This is the right wall of a bench robot's base, 524 mm long. x counts from the robot's centre line, y from the wall's front end, z from the bench.

- Column on the outer face, x 237: M6 bolts at y 418, 461, 504, z 50.5, and at y 418, 504, z 117.5; 5 mm pins at y 426, 496, z 117.5; a 30 mm cable way at y 503, z 85.
- The column brings 135 N sideways at z 475.
- A cross plate on each end: M5 at x/z 205/31, 225/117.5, 134/139.5.
- Deck, 3 thick, flush with the top at z 150.8, edge at x 126.2: M4 at x 114.4, y 12 to 512, every 100.
- Below, at z 21.8: tray, M4 at x 194, y 45, 190, 334, 479; feet, M8 at x 218, y 19, 505.
- Accessories clamp anywhere along z 50.5 ahead of the column, with turn-in nuts: neck 6, body 10 wide, 4.5 deep.
- 200 a year.

Nearly every interface runs along the length or lies on an end, so one section can hold them all. I extrude it in 6063-T6, mill the ends to length, then drill and tap.

The wall is 4 thick and grows only where a screw or the accessory slot needs it. About the lower bolts, the column's push gives 135 x 424.5 / 67 = 855 N on the two upper ones, about 430 N each. They thread through 18 of metal, at a rib. The lower bolts start in the floor of the T-slot and have 11.5 behind it.

The slot is 6.6 wide at its mouth and 11 x 5 inside, which suits the nuts. A flange 8 thick takes the feet and the tray. Three thick places in the section take the cross plates' M5 threads, 11.5 deep. A ledge 3 below the top sets the deck flush. The outer shoulder has a radius of 22, so no sharp edge meets a hand.

The model, in CadQuery:

```python
"""Right side."""

import math
import cadquery as cq

SIDES = (-1, 1)
PITCH = {5: 0.8}
LEAD_IN = 0.3
BASE_HALF, BASE_LENGTH, BASE_BOTTOM, DECK = 237, 524, 21.8, 150.8
SHOULDER_R, SIDE_WALL, SEAM_X, DECK_T = 22, 4, 126.5, 3
LEDGE = DECK - DECK_T
SLOT_Z = 50.5
DECK_SCREW_X, DECK_SCREW_YS = 114.4, range(12, BASE_LENGTH, 100)
FLANGE_T, FLANGE_X, SIDE_RIB = 8, 188, 18  # the sides' bottom flanges and upper ribs
SIDE_PORTS = [(205, 31), (225, 117.5), (134, 139.5)]  # where the cross plates are screwed on
FOOT_X, FOOT_YS = 218, (19, BASE_LENGTH - 19)
TRAY_SCREW_X = 194
TRAY_SCREW_YS = (45, 190, 334, 479)
COLUMN_Y = 461
COLUMN_BOLTS = [(-43, SLOT_Z), (0, SLOT_Z), (43, SLOT_Z), (-43, 117.5), (43, 117.5)]
COLUMN_DOWELS = [(s * 35, 117.5) for s in SIDES]
WAY_D = 30
WAY_Z = 85
BUSH_Y = 42


def blind_hole(d, depth, core, drilled, sink=0):
    """A blind hole down from the origin, drilled deeper than it is finished."""
    r = d / 2
    mouth = [(sink / 2, 0), (r, r - sink / 2)] if sink else [(r, 0)]
    point = core / 2 * math.tan(math.radians(31))
    profile = [(0, 0), *mouth, (r, -depth), (core / 2, -depth), (core / 2, -drilled), (0, -drilled - point)]
    return cq.Workplane("XZ").polyline(profile).close().revolve(360, (0, 0, 0), (0, 1, 0)).val()


def outline(corners):
    """A face through corners (x, y), or (x, y, radius) where they are rounded."""
    points = [c[:2] for c in corners]
    face = cq.Sketch().polygon(points + points[:1])
    for x, y, radius in (c for c in corners if len(c) == 3):
        face = face.reset().vertices(cq.selectors.NearestToPointSelector((x, y, 0))).fillet(radius)
    return face.reset()


def side_section():
    """The right side: shoulder, T-slot, ledge for the deck, and inside it the ribs and the bottom flange."""
    x, w, b = BASE_HALF, SIDE_WALL, BASE_BOTTOM
    slot = [(x, SLOT_Z - 3.3), (x - 2.5, SLOT_Z - 3.3), (x - 2.5, SLOT_Z - 5.5), (x - 7.5, SLOT_Z - 5.5), (x - 7.5, SLOT_Z + 5.5), (x - 2.5, SLOT_Z + 5.5), (x - 2.5, SLOT_Z + 3.3), (x, SLOT_Z + 3.3)]
    top = [(x, DECK, SHOULDER_R), (SEAM_X, DECK), (SEAM_X, LEDGE), (108, LEDGE, 0.5), (108, LEDGE - 6, 1), (128.5, LEDGE - 6, 2), (128.5, 134, 3), (139.5, 134, 3), (139.5, DECK - w, 2), (x - w, DECK - w, SHOULDER_R - w)]
    ribs = [(x - w, 124, 2), (x - SIDE_RIB, 124, 2), (x - SIDE_RIB, 111, 2), (x - w, 111, 2), (x - w, SLOT_Z + 8.5, 2), (x - 19, SLOT_Z + 8.5, 2), (x - 19, SLOT_Z - 8.5, 2), (x - w, SLOT_Z - 8.5, 2)]
    flange = [(x - w, b + FLANGE_T, 2), (210.5, b + FLANGE_T, 2), (210.5, 36.5, 3), (199.5, 36.5, 3), (199.5, b + FLANGE_T, 2), (FLANGE_X, b + FLANGE_T, 1), (FLANGE_X, b, 0.5)]
    return outline([(x, b, 1), *slot, *top, *ribs, *flange])


def make_right_side():
    side = cq.Workplane("XZ").placeSketch(side_section()).extrude(-BASE_LENGTH)

    outer = cq.Workplane("YZ", origin=(BASE_HALF, 0, 0))
    slot_floor = cq.Workplane("YZ", origin=(BASE_HALF - 7.5, 0, 0))
    ledge = cq.Workplane("XY", origin=(0, 0, LEDGE))
    bottom = cq.Workplane("XY", origin=(0, 0, BASE_BOTTOM))
    front = cq.Workplane("XZ")
    rear = cq.Workplane("ZX", origin=(0, BASE_LENGTH, 0))

    # upper column bolts
    side = side.cut(outer.pushPoints([(COLUMN_Y + y, z) for y, z in COLUMN_BOLTS if z != SLOT_Z]).circle(6 / 2).extrude(-SIDE_RIB))
    # lower column bolts
    side = side.cut(slot_floor.pushPoints([(COLUMN_Y + y, z) for y, z in COLUMN_BOLTS if z == SLOT_Z]).circle(6 / 2).extrude(-11.5))
    # column dowels
    dowel = blind_hole(5, 7.5, core=4.8, drilled=8.5, sink=5 + 2 * LEAD_IN)
    side = side.cut(outer.pushPoints([(COLUMN_Y + y, z) for y, z in COLUMN_DOWELS]).eachpoint(lambda loc: dowel.moved(loc), True))
    # cable way
    side = side.cut(outer.pushPoints([(COLUMN_Y + BUSH_Y, WAY_Z)]).circle(WAY_D / 2).extrude(-SIDE_WALL))
    # deck screws
    side = side.cut(ledge.pushPoints([(DECK_SCREW_X, y) for y in DECK_SCREW_YS]).circle(4 / 2).extrude(-6))
    # tray screws
    side = side.cut(bottom.pushPoints([(TRAY_SCREW_X, y) for y in TRAY_SCREW_YS]).circle(4 / 2).extrude(FLANGE_T))
    # feet
    side = side.cut(bottom.pushPoints([(FOOT_X, y) for y in FOOT_YS]).circle(8 / 2).extrude(FLANGE_T))
    # front and rear ports
    port = blind_hole(5, 11.5, core=5 - PITCH[5], drilled=11.5 + 3 * PITCH[5])
    side = side.cut(front.pushPoints(SIDE_PORTS).eachpoint(lambda loc: port.moved(loc), True))
    side = side.cut(rear.pushPoints([(z, x) for x, z in SIDE_PORTS]).eachpoint(lambda loc: port.moved(loc), True))
    return side


result = make_right_side()
```
